Inside a guide robot, an aluminium spine 30 mm wide passes up through the flat top of a moulded skirt. This part ties the skirt's top to one side of the spine; there are two in a robot, so 2,000 a year. Heights count down from the underside of the skirt's top, and widths from the spine's centreline. The spine's side face is at 15 mm, with M4 threads 18 and 36 mm down. The skirt's top is 4 mm thick, with a 3 mm shell lying on it, and one 4.5 mm hole through both at 58 mm. The opening round the spine ends about 42 mm out. Allow for 60 N on the skirt in any direction, since more would tip the robot. The screw through the skirt can be reached only from above.

Since nobody can hold a nut under the skirt, the bracket itself has to carry the thread. That settles steel and thickness: 4 mm of S235 gives an M4 thread nearly six turns.

The shape is an angle, laser-cut, bent once and zinc-plated. Its foot lies under the skirt's top and is 54 mm long, so it ends 69 mm from the centreline and supports the plastic on both sides of the screw. The tapped hole is 43 mm from the spine's face. The leg hangs 44 mm down the spine, with two 4.5 mm holes for the spine's threads; two screws keep it from turning.

A force of 60 N at the skirt's screw gives 60 × 43 = 2.6 Nm. Across the 24 mm width, less one hole, that is about 50 MPa.

The model, in OpenSCAD:

```openscad
// Skirt bracket, drawn upside down: z counts down from the underside of the skirt's top, and y outward from the spine's side face.

$fn = 96;
eps = 0.01;

CLEAR_4 = 4.5;  // clearance hole

BEAM_W = 30;

BRACKET_T = 4;
SKIRT_HOLE_X = 58;
SKIRT_BRACKET_HOLES = [18, 36];

// A rectangle from the origin, its corner there rounded by r.
module rounded_corner(size, r) {
    hull() {
        translate([r, r]) circle(r);
        translate([r, 0]) square([size[0] - r, size[1]]);
        translate([0, r]) square([size[0], size[1] - r]);
    }
}

// An angle bracket: its foot runs along +y on z = 0, its leg rises with its back on y = 0.
module angle(foot, height, width, t) {
    rotate([90, 0, 90])
        linear_extrude(width, center = true)
            difference() {
                rounded_corner([foot, height], 2 * t);
                translate([t, t]) rounded_corner([foot, height], t);
            }
}

difference() {
    angle(54, 44, 24, BRACKET_T);

    for (z = SKIRT_BRACKET_HOLES)
        translate([0, -eps, z])
            rotate([-90, 0, 0])
                cylinder(d = CLEAR_4, h = BRACKET_T + 2 * eps);

    translate([0, SKIRT_HOLE_X - BEAM_W / 2, -eps])
        cylinder(d = 4, h = BRACKET_T + 2 * eps);
}
```
